High in the tower of a driverless carrier, a cross member joins two posts, steadies the head of a lift mast and stops the lift at its top. Heights are from the floor, x from the midline.

- The posts are 30 mm square, with facing sides 452.4 mm apart.
- The mast head is a plate with its underside at z 890. Two M5 bolts at x ±54 tie it down, over washers of 1 mm that take up scatter.
- A rubber buffer with an M6 stud, 18 mm long, hangs below at x 0; its mounting face lies at z 857.5.
- Loads: 4.1 kN upwards on the buffer if the lift runs on at peak force, held down by the mast head at the two bolts; 420 N sideways from the overhung load.
- Room along the vehicle: 33 mm.
- Both towers take the same piece: 120 a year.

Square tube, 30 × 30 × 2 mm in S235, matches the posts and welds flush between them. It is sawn to 452.4 mm and drilled. Its top lies at z 889, which leaves the 1 mm for washers.

Tightening a bolt through a thin tube would squeeze it flat. So the upper wall has 5.5 mm holes for the bolts, and the lower wall has 10.5 mm holes through which a spacer sleeve passes. The sleeve bears on the inside of the upper wall, and only that wall is clamped.

The buffer's stud would find just two turns of thread in 2 mm, so its hole is 9.1 mm, for a rivet nut.

The mast head backs the tube at the bolts, 108 mm apart. The buffer load then bends it with 4,100 × 0.108/4 = 111 N·m, about 80 MPa at the drilled section. The sideways pull adds about 20 MPa.

The part in FreeCAD (millimetres):

```python
"""Head tube. The origin is at its centre, 874 mm above the floor; x runs along the tube and z up."""

import FreeCAD as App
import Part
from FreeCAD import Vector

RIVET_HOLE, RIVET_HEAD = {4: 6.1, 5: 7.1, 6: 9.1}, {4: 0.8, 5: 1, 6: 1.5}
SHIM = (16, 1.5)  # between frame and side panels: slotted shims of 0 to 3 mm take up the scatter of both weldments
WIDTH = 520
SKIN = 1.5
SIDE = WIDTH / 2
INNER = SIDE - SKIN
FRAME_HALF = INNER - SHIM[1] - RIVET_HEAD[4]
POST = (30, 30, 2)
POST_X = FRAME_HALF - POST[0] / 2
HEAD_SCREW_X = 54
CLEARANCE = {3: 3.4, 4: 4.5, 5: 5.5, 6: 6.6, 8: 9}
Z = Vector(0, 0, 1)


def at_z(points, z):
    return [Vector(*p, z) for p in points]


def holes(points, normal, d, depth):
    """Holes that enter at points, in a face with that outward normal."""
    return [Part.makeCylinder(d / 2, depth, p, normal * -1) for p in points]


def rounded_bar(w, h, r, half_length):
    bar = Part.makeBox(2 * half_length, w, h, Vector(-half_length, -w / 2, -h / 2))
    return bar.makeFillet(r, [e for e in bar.Edges if e.BoundBox.XLength > half_length])


def box_section(size, half_length):
    w, h, wall = size
    outer = rounded_bar(w, h, 2 * wall, half_length)
    return outer.cut(rounded_bar(w - 2 * wall, h - 2 * wall, wall, half_length))


def pair(centre, pitch, along=0):
    """Two points about centre, along x (0) or y (1)."""
    return [(centre[0] + k * pitch / 2 * (1 - along), centre[1] + k * pitch / 2 * along) for k in (-1, 1)]


tube = box_section(POST, POST_X - POST[0] / 2)
cutters = holes(at_z(pair((0, 0), 2 * HEAD_SCREW_X), POST[1] / 2), Z, CLEARANCE[5], POST[2])
cutters += holes(at_z(pair((0, 0), 2 * HEAD_SCREW_X), -POST[1] / 2), -Z, 10.5, POST[2])  # a sleeve passes here and bears on the upper wall
cutters += holes([Vector(0, 0, -POST[1] / 2)], -Z, RIVET_HOLE[6], POST[2])

result = tube.cut(cutters)
Part.show(result)
```
